- Separates a wire feeder, which stands at welding voltage, from the earthed steel bracket that carries it on a robot's elbow.
- Datum: the middle of the feeder's foot, x forward.
- Foot: flat aluminium, 120 mm in x, 84 mm in y.
- Four M6 screws come up through the bracket into the foot, at x = −48 and −4, y = −30 and 30. Insulating bushes already keep them off the bracket.
- The bracket is flat under the foot and starts to bend at x = −66.
- The gap between foot and bracket may be 3 to 6 mm.
- The feeder weighs about 5.5 kg and is shaken with the arm.
- Metal dust settles here, so the path over the surface should be longer than the gap.
- 1,500 a year.

A flat sheet does the whole job, so the questions are thickness, overhang and material. I take 4 mm of acetal. It insulates well, takes up little water and is stiff enough to carry a machine. Rubber would let the feeder rock, and with it the wire's line.

Dust is the real risk at the edge. The plate is 124 × 88 mm, 2 mm larger than the foot all round. A current creeping over the surface then has 2 + 4 = 6 mm to go instead of 4. At the rear this still ends 4 mm short of the bracket's bend, so the plate lies flat.

Creep under the screws is no worry. 4 kN in each spreads from the bush's 20 mm head through the 6 mm bracket to a ring about 27 mm across, and presses on the plate there with about 8 MPa. If acetal's stiffness halves over the years, from 2,800 to 1,400 MPa, the plate gives another 0.01 mm. That costs the screws about a quarter of their pull, and the 3 kN left in each holds a feeder of 54 N easily.

The four holes are 6.6 mm, close round the screws. Outline, 6 mm corners and holes are all cut by laser from sheet, with no tool and no second operation.

The part in build123d (millimetres):

```python
"""Feeder insulator, drawn in the frame of the robot's elbow: the middle of the feeder's foot lies at x = -110, y = -14, and the plate's underside at z = 118."""

import math
from dataclasses import dataclass
from build123d import *

FEEDER_SEAT = 112


def corners(wide, high, centre=(0, 0)):
    return [(centre[0] + u * wide / 2, centre[1] + v * high / 2) for u, v in ((1, 1), (-1, 1), (-1, -1), (1, -1))]


def outline(points):
    """A polygon through (u, v) or (u, v, corner radius)."""
    with BuildSketch() as sketch:
        with BuildLine():
            Polyline(*[p[:2] for p in points], close=True)
        make_face()
        for u, v, radius in (p for p in points if len(p) == 3):
            fillet(sketch.vertices().sort_by_distance((u, v, 0))[0], radius)
    return sketch.sketch


def panel(u0, u1, v0, v1, radius):
    return Pos((u0 + u1) / 2, (v0 + v1) / 2) * outline([(u, v, radius) for u, v in corners(u1 - u0, v1 - v0)])


def spun(profile, place=Location()):
    """A profile of (radius, level) or (radius, level, corner radius), revolved about the z of place."""
    with BuildPart() as solid:
        revolve((Plane.XZ * outline(profile)).faces(), Axis.Z)
    return place * solid.part


def spot(side, level, point=(0, 0)):
    """A place on a face that looks to side, such as "-Y", at that level of the axis; point gives the other two coordinates in their order."""
    k = "XYZ".index(side[1])
    origin, normal = [*point], [0, 0]
    origin.insert(k, level)
    normal.insert(k, int(side[0] + "1"))
    return Plane(tuple(origin), x_dir=(0, 1, 0) if k == 0 else (1, 0, 0), z_dir=tuple(normal)).location


PITCH = {3: 0.5, 4: 0.7, 5: 0.8, 6: 1, 8: 1.25, 10: 1.5}
CLEARANCE = {3: 3.4, 4: 4.5, 5: 5.5, 6: 6.6, 8: 9, 10: 11}
COUNTERBORE = {3: 6.5, 4: 8, 5: 10, 6: 11, 8: 15, 10: 18}
WIDE_WASHER = ("ISO7093", 6.4, 18, 1.6)
DRILL_POINT = 140


@dataclass
class Feature:
    name: str
    side: str
    level: float

    def depth(self, floor):
        return (self.level - floor) * int(self.side[0] + "1")

    def sunk(self, profile, points):
        """A profile of (radius, depth), revolved at each point."""
        cutter = spun([(r, -depth) for r, depth in profile], Rot(0, 0, 17))
        return [spot(self.side, self.level, p) * cutter for p in points]


@dataclass
class Drilled(Feature):
    """Holes of full diameter down to floor; seat is a counterbore (diameter, floor)."""
    points: list
    d: float
    floor: float
    seat: tuple = None
    point = DRILL_POINT

    def drill(self):
        """The drill's diameter, and the depth of its full diameter."""
        return self.d, self.depth(self.floor)

    def room(self):
        (drill, deep), top = self.drill(), self.depth(self.seat[1]) if self.seat else -0.5
        profile = [(0, -0.5), *([(self.seat[0] / 2, -0.5), (self.seat[0] / 2, top)] if self.seat else []), (self.d / 2, top), (self.d / 2, self.depth(self.floor))]
        if drill < self.d:
            profile += [(drill / 2, self.depth(self.floor)), (drill / 2, deep)]
        return self.sunk(profile + [(0, deep + drill / 2 / math.tan(math.radians(self.point / 2)))], self.points)


@dataclass
class Tapped(Drilled):
    fine: float = None

    @property
    def pitch(self):
        return self.fine or PITCH[self.d]

    def drill(self):
        return round(self.d - self.pitch + 0.01, 1), self.depth(self.floor) + 2 * self.pitch


def machine(features):
    """Cuts the features out of the part that is being built."""
    for feature in features:
        add(feature.room(), mode=Mode.SUBTRACT, clean=False)


@dataclass
class Screws:
    """A set of screws whose heads bear at a level and look to a side."""
    size: int
    length: float
    side: str
    level: float
    points: list
    standard: str = "ISO4762"
    washer: tuple = None  # under each head: standard, bore, outside, thick

    @property
    def seat(self):
        """The level at which the heads, or their washers, bear."""
        return self.level - (self.washer[3] if self.washer else 0) * int(self.side[0] + "1")

    def reach(self, extra):
        return self.level - (self.length + extra) * int(self.side[0] + "1")

    def tapped(self, name, level, side=None):
        """Their threads, in the face at that level."""
        return Tapped(name, side or self.side, level, self.points, self.size, round(self.reach(1.6 * PITCH[self.size]), 2))

    def passing(self, name, far, sunk_from=None, side=None):
        """Their clearance holes down to the far face, counterbored from a level if the heads are sunk."""
        seat = (self.washer[2] + 1 if self.washer else COUNTERBORE[self.size], self.seat) if sunk_from is not None else None
        return Drilled(name, side or self.side, sunk_from if seat else self.seat, self.points, CLEARANCE[self.size], far - 0.5 * int(self.side[0] + "1"), seat)

    def places(self):
        return [spot(self.side, self.level, p) for p in self.points]


FEEDER_BUSH = (6.2, 7.7, 20, 5.8, 4)
BRACKET_THICK = 6
INSULATION = 4
FEEDER_SCREWS = Screws(6, 30, "-Z", FEEDER_SEAT - FEEDER_BUSH[4] - WIDE_WASHER[3], corners(44, 60, (-136, -14)), washer=WIDE_WASHER)


def pierced(blank, holes):
    """A flat blank with holes of (diameter, points)."""
    with BuildSketch() as flat:
        add(blank)
        for d, points in holes:
            with Locations(*points):
                Circle(d / 2, mode=Mode.SUBTRACT)
    return flat.sketch


def plate(flat, plane, thick, cuts=()):
    with BuildPart() as piece:
        extrude((plane * flat).faces(), thick, dir=plane.z_dir)
        machine(cuts)
    return piece.part


def feeder_insulator_flat():
    return pierced(panel(-172, -48, -58, 30, 6), [(6.6, FEEDER_SCREWS.points)]), Plane.XY.offset(FEEDER_SEAT + BRACKET_THICK), INSULATION, []


result = plate(*feeder_insulator_flat())
```
